The cable socket of an electric bass sits in the body's edge, in a 20 mm hole bored into mahogany. This part carries the socket and closes the hole. One per instrument, 6,000 a year.

Around the hole the edge is cut flat, 25 mm wide and at least 44 mm long, with the hole near the middle. The socket sits behind this part, in the hole. Its M9 bush stands 4.5 mm out of its shoulder and must also take a 0.5 mm toothed washer and a 2 mm nut.

Pushing the plug in or pulling it out takes up to 40 N, thousands of times. The part is in plain sight, and the player's leg and clothes rub against it. The socket has to come out for repair.

Forty newtons outward is the load that bends it, because inward the wood supports it. The bush leaves at most 2 mm for the part; 1.5 mm of sheet steel leaves some thread beyond the nut.

Two 2.5 mm wood screws hold it, 15.5 mm either side of the socket, well outside the 20 mm hole. At the middle, 40 × 31 / 4 = 310 N mm acts on the 14.5 mm of steel beside the 9.5 mm bush hole. That is about 57 MPa, which mild steel carries for good.

The outline is 42 × 24 mm, just inside the flat seat, with 6 mm corners that don't catch on clothes. The screws are countersunk for the same reason: the sinks go 1 mm deep and leave 0.5 mm of steel below. The plate is blanked from DC01 sheet, countersunk, tumbled and chrome-plated.

CAD program (CadQuery, mm):

```python
"""Jack plate."""

import cadquery as cq

CLEAR = {2.5: 3, 4: 4.5}
JACK_PLATE = (42, 24, 1.5)
JACK_SCREW_X = 15.5
JACK_BUSH = 9

plate = (
    cq.Workplane("XY")
    .rect(*JACK_PLATE[:2])
    .extrude(JACK_PLATE[2])
    .edges("|Z")
    .fillet(6)
    .faces(">Z")
    .workplane(origin=(0, 0, 0))
    .hole(JACK_BUSH + 0.5)
    .pushPoints([(x, 0) for x in (-JACK_SCREW_X, JACK_SCREW_X)])
    .cskHole(CLEAR[2.5], 5, 90)
)

result = plate
```
